- A turbojet of 9.5 kg and 784 N thrust hangs upright between two of these, on opposite sides. Design one.
- Radii count from the engine's axis, depths from the flat lid above.
- Above the lid, a frame plate takes two M6 screws at radii 138 and 155 mm.
- Two steel straps hold the engine, 217 and 327 mm down. Their flat ears, 24 mm wide, lie 6 mm beside the plane through the axis, and take an M6 screw at radius 135 mm. The strap's clamp bolt is at radius 114 mm, with a 10 mm head. It draws in the strap's shorter ear, which lies 2.9 to 4.4 mm beside that plane and ends at radius 123 mm.
- A thin round firewall of 163.7 mm inside radius is screwed on with M4, 27 and 355 mm down.
- Loads on each: 392 N upward, and 93 N sideways in a 2 g turn.
- The engine's case, 100.5 mm in radius, reaches about 250 °C; outside air sweeps the bay.
- 48 a year.

All fixings lie in one upright plane, so a flat profile does the job. It is laser-cut from 12 mm 6061 plate, then drilled and tapped in a jig. Folded sheet would need nuts, which are hard to reach here.

A spine 16 mm deep runs close to the firewall, with its outer face at 163.5 mm radius. Two lugs reach in to 125 mm for the straps' screws. They stop 2 mm short of the strap's shorter ear, 6 mm short of the clamp bolt's head, and 24 mm from the engine's hot case. The head widens to 33.5 mm for two M6 threads, 15 mm deep. Radii of 8 and 10 mm lead from spine to lugs and head.

The spine is loaded most just below the head. The side load gives 93 × 224 = 20.8 N m there. Across the plate, the weaker way, that is 54 MPa on 384 mm³. The thrust, 20.5 mm off the spine's middle, adds 8 N m on 512 mm³, or 16 MPa. It also enters at the plate's face, 6 mm off its middle plane, which adds 2.4 N m on 384 mm³, or 6 MPa, and its direct pressure on 192 mm² adds 2 MPa. The sum of 78 MPa leaves room for the strength that 6061 loses when warm.

The model, in CadQuery:

```python
"""Engine rail. Radii lie along y; z counts upward, and the lid's underside is at 627.1."""

import cadquery as cq

PITCH = {3: 0.5, 4: 0.7, 5: 0.8, 6: 1, 8: 1.25, 10: 1.5, 12: 1.75}
LOWER_T = 2.5
SOCKET_Z = (630, 696)
LOWER_Z = SOCKET_Z[0] - LOWER_T
FIREWALL_T = 0.4
LID_Z = LOWER_Z - FIREWALL_T
FIREWALL_SCREW_Z = (272, 600)
RAIL_T, RAIL_Y, RAIL_SPINE, RAIL_Z, RAIL_LUG_Y = 12, 163.5, 16, 262, 125
RAIL_SCREW_Y, RAIL_HEAD_Y, RAIL_HEAD_H = (138, 155), 130, 24
STRAP_Z = (300, 410)
STRAP_SCREW_Y = 135


def tapped(body, face, points, size, depth):
    """Blind threads, drilled three pitches deeper."""
    thread = face.pushPoints(points).circle(size / 2).extrude(-depth)
    drill = face.pushPoints(points).circle((size - PITCH[size]) / 2).extrude(-(depth + 3 * PITCH[size]))
    return body.cut(thread).cut(drill)


spine = RAIL_Y - RAIL_SPINE
head_z = LID_Z - 2 * RAIL_HEAD_H
edge = [(spine, RAIL_Z)]
for z in STRAP_Z:
    edge += [(spine, z - 22), (RAIL_LUG_Y, z - 12), (RAIL_LUG_Y, z + 12), (spine, z + 22)]
edge += [(spine, head_z), (RAIL_HEAD_Y, LID_Z - RAIL_HEAD_H), (RAIL_HEAD_Y, LID_Z), (RAIL_Y, LID_Z), (RAIL_Y, RAIL_Z)]

rail = cq.Workplane("YZ").polyline(edge).close().extrude(RAIL_T / 2, both=True)

# Head, lug tips and lug roots
rail = rail.edges("|X").filter(lambda e: head_z - 1 < e.Center().z < LID_Z - RAIL_HEAD_H + 1).fillet(10)
rail = rail.edges("|X").filter(lambda e: abs(e.Center().y - RAIL_LUG_Y) < 0.01).fillet(5)
rail = (
    rail.edges("|X")
    .filter(lambda e: abs(e.Center().y - spine) < 0.01 and RAIL_Z + 1 < e.Center().z < STRAP_Z[-1] + 23)
    .fillet(8)
)

rail = rail.cut(
    cq.Workplane("YZ").pushPoints([(STRAP_SCREW_Y, z) for z in STRAP_Z]).circle(6 / 2).extrude(RAIL_T, both=True)
)
rail = tapped(rail, cq.Workplane("XY", origin=(0, 0, LID_Z)), [(0, y) for y in RAIL_SCREW_Y], 6, 15)
rail = tapped(rail, cq.Workplane("ZX", origin=(0, RAIL_Y, 0)), [(z, 0) for z in FIREWALL_SCREW_Z], 4, 9)

result = rail
```
